- Stops a row of balls from falling out of a linear carriage when it is taken off its rail.
- Datum: x from the carriage's middle, y from the rail's middle; everything lies at z 4.2.
- Balls: 1.588 mm, centred at y 4.75, open toward the rail. Don't touch them in normal running.
- The rail has a slot there, 0.7 mm wide, with its rounded bottom at y 3.35. Don't touch that either.
- Plastic caps close both ends, with outer faces at x ±13.8. Each has a groove 0.45 mm wide and 1.3 mm deep, from y 3.3 to 8.8. In it stands a bed, 0.35 mm below the face, from y 3.825 to 8.275, with corners of 1.425 mm radius.
- A flat seal covers each cap's face.
- Users take the carriage off the rail for cleaning. Oil and dust are present.
- 400,000 a year.

It must spring over both caps at assembly, so I bend it from 0.35 mm stainless spring wire, which needs no plating.

The straight run lies at y 3.65. That leaves 0.13 mm to the balls and 0.125 mm to the bottom of the rail's slot, so in running it touches neither.

At each end the wire turns through 90 degrees at 1.6 mm radius, which matches the bed's 1.425 mm corner plus half the wire. It crosses the back of the cap for 1.6 mm, then bends another 45 degrees and ends in a 0.6 mm tail. That last bend goes past the bed's crest, so the hook clips on instead of sliding off.

Fitted, it is 27.6 mm long overall, flush with the caps' outer faces, and the seals can lie flat over it.

CAD program (build123d, mm):

```python
"""Retaining wire. The origin is the middle of its straight run, at y 3.65 and z 4.2 in the brief."""

from build123d import *

RACE_Y = 4.75
TURN_R = 1.3
TURN_Y = RACE_Y + TURN_R
BODY_L = 20.2
PLATE_T, CAP_T = 0.8, 2.9
WIRE_D, WIRE_Y, WIRE_BEND_R = 0.35, 3.65, 1.6
HOOK_ANGLE, HOOK_TAIL = 45, 0.6
WIRE_CROSS = 2 * (TURN_Y - WIRE_Y - WIRE_BEND_R)  # straight behind the turn
PLATE_X = BODY_L / 2
CAP_X = PLATE_X + PLATE_T
SEAL_X = CAP_X + CAP_T
WIRE_X = SEAL_X - WIRE_D / 2


def wire_path():
    """Half of the wire, from its middle to the tip of one hook."""
    with BuildLine() as path:
        run = Line((0, 0), (WIRE_X - WIRE_BEND_R, 0))
        bend = JernArc(run @ 1, run % 1, WIRE_BEND_R, 90)
        cross = PolarLine(bend @ 1, WIRE_CROSS, 90)
        hook = JernArc(cross @ 1, cross % 1, WIRE_BEND_R, HOOK_ANGLE)
        PolarLine(hook @ 1, HOOK_TAIL, 90 + HOOK_ANGLE)
    return path.wire()


with BuildPart() as wire:
    with BuildSketch(Plane.YZ):
        Circle(WIRE_D / 2)
    sweep(path=wire_path())
    mirror(about=Plane.YZ)

result = wire.part
```
